- Carries an upright 25 mm tube leg beside the cradle of a portable machine.
- Support: the flat side of a level arm, 30 mm high, with two M6 bolts 40 mm apart on its centre line.
- Datum: the outer bolt. The leg's axis stands 106 mm further out and must be adjustable by at least 10 mm each way.
- The leg is held by a 50 mm square clamp block with four M5 screws, 38 mm across the leg and 32 mm along it.
- Worst load: the machine set down on this foot alone, 600 N upward.
- Mud and rain; 10 a year.

The leg's load bends the bar on edge, so I cut it by laser from 10 mm 6061-T6 plate, 30 mm high to match the arm. At the leg it widens to a 50 mm square pad under the clamp block. The pad is tapped M5, which saves nuts on the far side.

Adjustment comes from slots 7.2 mm wide. In the first two the bar slides 11 mm each way. A third slot lets the same two bolts sit further out along the bar, which brings the leg 41 to 65 mm closer in.

With the bar slid right out, the lever is 117 mm. 600 N then gives 70 N m at the outer bolt. The slotted section has 1480 mm³, so it sees about 47 MPa.

Corners are rounded to 3 mm, and the piece is tumbled.

The part in FreeCAD (millimetres):

```python
"""Leg bar. x runs outward to the leg and y upward; the side against the arm lies on z = 0.
With the bar in its middle position the outer bolt, the datum, is at x = 105 and the inner one at x = 65."""

import FreeCAD as App
import Part
from FreeCAD import Vector

RAIL = 30
CLEAR = {3: 3.4, 4: 4.5, 5: 5.5, 6: 6.6, 8: 9}
CLAMP_W = 50
CLAMP_SCREWS = (38, 32)
LEG_D = 211
LEG_BAR_T, LEG_BAR_START, LEG_BAR_SLOTS = 10, 42, ((54, 76), (92, 130), (146, 176))  # start and slots along x; each slot by the centres of its round ends


def corners_of(across, along):
    return [(i * across / 2, j * along / 2) for i in (-1, 1) for j in (-1, 1)]


def holes(points, d):
    """Round holes through the bar."""
    return [Part.makeCylinder(d / 2, LEG_BAR_T, Vector(x, y, 0)) for x, y in points]


def slot(start, end, width):
    r = width / 2
    wire = Part.Wire([
        Part.makeLine(Vector(start, -r, 0), Vector(end, -r, 0)),
        Part.Arc(Vector(end, -r, 0), Vector(end + r, 0, 0), Vector(end, r, 0)).toShape(),
        Part.makeLine(Vector(end, r, 0), Vector(start, r, 0)),
        Part.Arc(Vector(start, r, 0), Vector(start - r, 0, 0), Vector(start, -r, 0)).toShape(),
    ])
    return Part.Face(wire).extrude(Vector(0, 0, LEG_BAR_T))


bar = Part.makeBox(LEG_D - LEG_BAR_START, RAIL, LEG_BAR_T, Vector(LEG_BAR_START, -RAIL / 2, 0))
clamp = Part.makeBox(CLAMP_W, CLAMP_W, LEG_BAR_T, Vector(LEG_D - CLAMP_W / 2, -CLAMP_W / 2, 0))
bar = bar.fuse(clamp).removeSplitter()
bar = bar.makeFillet(3, [e for e in bar.Edges if e.BoundBox.ZLength > LEG_BAR_T / 2])

cuts = [slot(start, end, CLEAR[6] + 0.6) for start, end in LEG_BAR_SLOTS]
cuts += holes([(LEG_D + x, y) for x, y in corners_of(*CLAMP_SCREWS)], 5)
bar = bar.cut(cuts)

result = bar
Part.show(result)
```
